- A cabinet door is bolted at top and bottom by sliding steel rods. This part is the face that a rod's end slides on and bears against. Each cabinet has four, so 800 a year.
- It lies on the back of a painted steel lip that runs across the door opening. From the lip's free edge, 17.3 mm of its height is flat; beyond that it curves away into a bend.
- The rod is 9.5 mm in diameter and stands at right angles to the lip's length, 62 mm to one side of the middle of the opening. Its near side passes 2.8 mm behind the lip.
- The rod's end is a wedge, which draws the door in. It moves 25 mm at each turn of the handle and ends 20 mm past the lip's free edge.
- Outdoors: rain, −40 to 55 °C. The rubbing must not start rust.

A rod sliding on the painted lip would scrape it to bare steel. This plate takes the rubbing instead, so it is 304 stainless and needs no coat. It is a flat laser-cut blank, tumbled to take the burr off, and is welded to the lip.

The 2.66 mm thickness fills the 2.8 mm between lip and rod to within about 0.1 mm. The wedge therefore pulls the door up snug, and the rod's full diameter then holds it there.

At 16 mm high, the plate stays on the lip's 17.3 mm flat and doesn't rock on the bend.

It is 164 mm long and centred on the opening, which carries it 20 mm past the rod's axis. Being symmetrical, it can be welded on either way round. The corners have a 2 mm radius.

The model, in build123d:

```python
"""Strike plate. The origin is the middle of the face that lies on the lip, 8 mm from the lip's free edge; x runs along the lip and z points to the rod."""

import math
from functools import cache
from build123d import *

T = 2.66  # 12 gauge sheet
LATCH_X = 62


def outline(points, plane=Plane.XY):
    """A closed sketch; a third number rounds that corner."""
    if sum(a[0] * b[1] - b[0] * a[1] for a, b in zip(points, points[1:] + points[:1])) < 0:
        points = points[::-1]
    corners = []
    for before, (x, y, *radius), after in zip(points[-1:] + points, points, points[1:] + points[:1]):
        p = Vector(x, y)
        a, b = ((Vector(*q[:2]) - p).normalized() for q in (before, after))
        if radius:
            r, half = radius[0], math.radians(a.get_angle(b)) / 2
            corners.append([p + a * (r / math.tan(half)), p + (a + b).normalized() * (r / math.sin(half) - r), p + b * (r / math.tan(half))])
        else:
            corners.append([p])
    edges = []
    for this, following in zip(corners, corners[1:] + corners[:1]):
        if len(this) == 3:
            edges.append(Edge.make_three_point_arc(*this))
        if (this[-1] - following[0]).length > 1e-6:
            edges.append(Edge.make_line(this[-1], following[0]))
    return plane * Face(Wire(edges))


def rounded(wide, high, r, at=(0, 0)):
    return [(at[0] + a * wide / 2, at[1] + b * high / 2, r) for a, b in ((-1, -1), (1, -1), (1, 1), (-1, 1))]


@cache
def make_strike_plate():
    with BuildPart() as plate:
        extrude(outline(rounded(2 * LATCH_X + 40, 16, 2)), T)
    return plate.part


result = make_strike_plate()
```
